On top of a flame detector sits a short outlet tube with two more jobs: it clamps a stack of ceramic washers, and it holds the igniter in the gas above the electrode.

Heights are from the top face of the upper washer:
- washer: alumina, 7.1 mm bore, 14.8 mm outside, 3 mm thick; a second one lies under the electrode's 3 mm steel collar
- housing: stainless 316, internal M16 x 1 thread, from 1.5 mm below to the rim at 7 mm above
- electrode: a 7 mm tube that ends at 6 mm; it must stay insulated from the outlet
- igniter: M5 thread 5.5 mm long, with a 3 mm tip that reaches 10 mm in from its seat and should glow near the axis
- a perforated guard lies at 21.3 mm

The gas is hot, wet and at times acidic. The part is removed by hand for cleaning. Each instrument has two detectors, so we need 2,000 a year.

Hot acidic condensate points to stainless 316, and a threaded tube with one side port is a turned part.

The lower end carries M16 x 1 over 8 mm. Its end face runs from 11 to 14.8 mm across and presses on the ceramic through a wave washer of Inconel X-750, 11.2 mm bore, 14.6 mm outside, 0.3 mm thick and 0.5 mm high when free, with three waves. The head's underside then sits at 10.3 mm, 3.3 mm above the housing's rim, so the thread clamps the ceramics before the head can bottom. Without the wave washer it would clamp them only when cold: steel grows by some 9 millionths per kelvin more than alumina, so at 300 °C the housing outgrows the 6 mm of ceramic by 0.015 mm, far more than a finger-tight joint springs back. The wave washer, pressed flat by hand, can spring back 0.2 mm and so follows that growth, and it lifts the part by only 0.3 mm, which thread and guard allow. One is bought with each part; it lies loose, and must go back after each cleaning.

The 11 mm bore leaves 2 mm all round the electrode. The head is 22 mm across, enough for fingers, and puts the igniter's seat 11 mm from the axis; the tip then ends 1 mm short of it. The M5 port lies at 14.3 mm, so with the wave washer's 0.3 mm the tip clears the electrode by 7.1 mm. At 19 mm overall the part then stays 2 mm below the guard.

The model, in CadQuery:

```python
"""Chimney. Clamps the insulators through a wave washer 0.3 mm thick, and holds the igniter over the collector tube, where hydrogen and air have mixed."""

import cadquery as cq

CHIMNEY_BORE, CHIMNEY_R, CHIMNEY_L = 11, 11, 19
CHIMNEY = ((7.4, 0), (8, 0.6), (8, 8), (7.2, 8), (7.2, 10), (CHIMNEY_R, 10), (CHIMNEY_R, CHIMNEY_L - 0.5), (CHIMNEY_R - 0.5, CHIMNEY_L))

part = (
    cq.Workplane("XZ")
    .polyline([(CHIMNEY_BORE / 2, 0), *CHIMNEY, (CHIMNEY_BORE / 2, CHIMNEY_L)])
    .close()
    .revolve(360, (0, 0, 0), (0, 1, 0))
)

IGNITER_PORT = cq.Workplane("XZ", origin=(0, CHIMNEY_R + 1, 14.3)).circle(5 / 2).extrude(6.4 + 1)

result = part.cut(IGNITER_PORT)
```
